- Closes a vacuum pump's inlet against dust, damp and knocks from the factory to the customer, who takes it off once. It never holds vacuum.
- The inlet is a DN 63 CF flange, 114 mm across, with eight 8.4 mm holes on a 92.2 mm circle, the first at 22.5°.
- Depths run inward from the flange's face. A recess, 82.5 mm across, has its floor at 1.2 mm. In it stands a sealing knife edge, 77.2 mm in diameter, with its tip at 0.65 mm and a 20° slope outside it, which runs down past the floor's depth to 1.5 mm at the recess's wall. Any nick there ruins the flange.
- A 79 x 1.5 mm O-ring lies in the recess outside the knife edge. It must not slip inward.
- Pump parts in the middle of the inlet come up to 1.2 mm below the face.
- The pump travels on its side, resting on the flange's rim, so the cover must not stand out past it.
- 1,500 a year.

The cover protects the knife edge and keeps the inlet clean, at the cost of a piece of sheet. It is a disc of 1.2 mm 5052-H32, pressed with one round bead and pierced with four holes.

- **Flat rim, 112 mm.** It lies on the flange's face and, when centred, ends 1 mm inside its edge. M8 bolts have 0.5 mm of play to each side in the cover's holes and 0.2 mm in the flange's, so a disc as wide as the flange could stand out 0.7 mm past the rim, and the pump would rest on the sheet. At 112 mm the disc stays at least 0.3 mm inside the rim. The face stops the cover 0.65 mm above the knife edge.
- **Bead at 71 mm diameter.** It dips 0.84 mm into the recess, 0.36 mm short of the floor. It stiffens the thin disc, and an O-ring that slipped over the knife edge could not get past it into the pump. When centred, it ends 0.5 mm inside the knife edge's radius, so it comes no closer to the tip than the flat rim does. Pushed 0.7 mm aside, it reaches 0.2 mm past the tip, but has dipped only 0.01 mm there and still clears it by 0.6 mm.
- **Bead radius.** The inside bends are 1.6 mm, more than the sheet's thickness, which this alloy takes without cracking.
- **Four holes, 9 mm.** They use every second hole in the flange, for M8 bolts. With no vacuum to hold, the bolts only press the O-ring.
- **Flat middle.** It clears the pump's parts by 1.2 mm.

The part in CadQuery (millimetres):

```python
"""Shipping cover.

z = 0 lies on the flange's face and z points away from the pump, so depths into the recess are negative.
"""

from math import cos, radians, sin
import cadquery as cq

COVER_D = 112  # stays inside the flange's 114 mm rim when the bolts' play lets it shift
BOLT_CIRCLE = 92.2
BOLT_AT = 22.5
COVER_T, COVER_BOLTS, COVER_HOLE = 1.2, 4, 9
BEAD_D, BEAD_R, BEAD_SLOPE = 71, 2.2, 36


def cover_plate(d):
    """The beaded disc before its holes are pierced; the bead stiffens it and keeps the O-ring from sliding inward."""
    run = sin(radians(BEAD_SLOPE))
    drop = 1 - cos(radians(BEAD_SLOPE))
    inner, outer = BEAD_R - COVER_T / 2, BEAD_R + COVER_T / 2
    half_width = 2 * BEAD_R * run
    return (
        cq.Workplane("XZ")
        .moveTo(0, COVER_T)
        .lineTo(BEAD_D / 2 - half_width, COVER_T)
        .tangentArcPoint((outer * run, -outer * drop))
        .tangentArcPoint((2 * inner * run, 0))
        .tangentArcPoint((outer * run, outer * drop))
        .lineTo(d / 2, COVER_T)
        .lineTo(d / 2, 0)
        .lineTo(BEAD_D / 2 + half_width, 0)
        .tangentArcPoint((-inner * run, -inner * drop))
        .tangentArcPoint((-2 * outer * run, 0))
        .tangentArcPoint((-inner * run, inner * drop))
        .lineTo(0, 0)
        .close()
        .revolve(360, (0, 0), (0, 1))
    )


cover = (
    cover_plate(COVER_D)
    .copyWorkplane(cq.Workplane("XY", origin=(0, 0, COVER_T)))
    .polarArray(BOLT_CIRCLE / 2, BOLT_AT, 360, COVER_BOLTS)
    .hole(COVER_HOLE)
)

result = cover
```
